Closes the rod end of a gripper's 40 mm air cylinder, guides and seals the rod, and gives the closing spring its upper seat. Datum: the spring's seat, with up as the way out of the cylinder.
- The housing's bore is 41 mm up to a step at 5.5, where it widens to 42. The step's edge has a lead-in, 0.4 wide all round and at 30° to the axis. A retaining ring bears on the cover at 8.0.
- The rod is 12 mm. Its bush is 12 × 14 × 6 with a 20 × 1 flange, and its U-cup 12 × 16 × 3.
- The bush's flange is also the piston's stop, and its lower face must lie at −8.5.
- An O-ring, 37 × 2, seals the outside.
- The spring is 29 mm outside and 23.4 inside, and pushes with up to 221 N.
- Above, a crosshead 30.1 mm across its corners comes down to 4.2.
- Air reaches 8 bar.

Make 1,500 a year, with no metal over 1% copper.

Rod, bush and both seals have to share one axis, so I turn the bush's seat, both seal grooves, rim and flange in one chucking, from 6061 bar.

The piston's stop puts the bush low, so a spigot reaches down to −7.5 and the 1 mm flange completes the 8.5. At 22.6 mm across, the spigot also centres the spring, with 0.4 mm all round. The rod's seal sits above the bush, partly inside the spigot.

The crosshead needs room down to 4.2, so the top has a recess 32 mm across and 4.5 deep, with its floor at 3.5. The O-ring's groove lies low on the rim, at 1.2, and is 37.7 mm across. In the 41 mm bore that leaves 1.65 mm for a 2 mm cord, a squeeze of 17%.

Air and spring hold the cover against its ring. Under the 41.8 mm flange a cone can rest on the bore's lead-in while the ring goes in.

The part in CadQuery (millimetres):

```python
"""Cylinder cover."""

import math
import cadquery as cq

BREAK = 0.4  # broken edge of the spigot
LEAD = 0.3  # lead-in of seats and reamed holes
COVER_BORE = 41
MOUTH_BORE, MOUTH_STEP_Z = 42, 65
BORE_LEAD, BORE_LEAD_ANGLE = 0.4, 30  # at the top of each bore
COVER_Z, COVER_H, COVER_SINK = 59.5, 8, 0.2  # the cover rests so much lower, on the lead-in, while its ring goes in
ROD_HOLE = 12.3
SPIGOT_D, SPIGOT_H, RECESS_D, RECESS_DEEP = 22.6, 7.5, 32, 4.5  # the spigot centres the spring; the crosshead dips into the recess
ROD_BUSH_D = 14
ROD_BUSH_SEAT = 5.2
ROD_SEAL_D = 16
GLAND_W = 3.5
GLAND_LIP = 1.5
COVER_PLAY, FLANGE_PLAY = 0.1, 0.2
O_GROOVE_D, O_GROOVE_W, O_GROOVE_Z = 37.7, 2.7, 1.2
GLAND_TOP = COVER_H - RECESS_DEEP - GLAND_LIP


def tan(angle):
    return math.tan(math.radians(angle))


def cover_cone(d):
    """The height on the cover at which the cone under its flange has this diameter."""
    return MOUTH_STEP_Z + COVER_SINK - COVER_Z - (COVER_BORE / 2 + BORE_LEAD - d / 2) / tan(BORE_LEAD_ANGLE)


r, flange, spigot, groove = (COVER_BORE - COVER_PLAY) / 2, (MOUTH_BORE - FLANGE_PLAY) / 2, SPIGOT_D / 2, O_GROOVE_D / 2

o_groove = cq.Workplane("XY", origin=(0, 0, O_GROOVE_Z)).circle(r).circle(groove).extrude(O_GROOVE_W)
gland = cq.Workplane("XY", origin=(0, 0, GLAND_TOP - GLAND_W)).circle(ROD_SEAL_D / 2).extrude(GLAND_W)

cover = (
    cq.Workplane("XZ")
    .polyline([(0, -SPIGOT_H), (spigot - BREAK, -SPIGOT_H), (spigot, BREAK - SPIGOT_H), (spigot, 0), (r - LEAD, 0), (r, LEAD),
               (r, cover_cone(2 * r)), (flange, cover_cone(2 * flange)), (flange, COVER_H), (0, COVER_H)])
    .close()
    .revolve(360, (0, 0, 0), (0, 1, 0))
    .cut(o_groove)
    .faces(">Z").workplane().circle(RECESS_D / 2).cutBlind(-RECESS_DEEP)
    .faces(">Z").edges(cq.selectors.RadiusNthSelector(0)).chamfer(LEAD)
    .faces("<Z").workplane().cboreHole(ROD_HOLE, ROD_BUSH_D, ROD_BUSH_SEAT)
    .faces("<Z").edges(cq.selectors.RadiusNthSelector(0)).chamfer(LEAD)
    .cut(gland)
)

result = cover
```
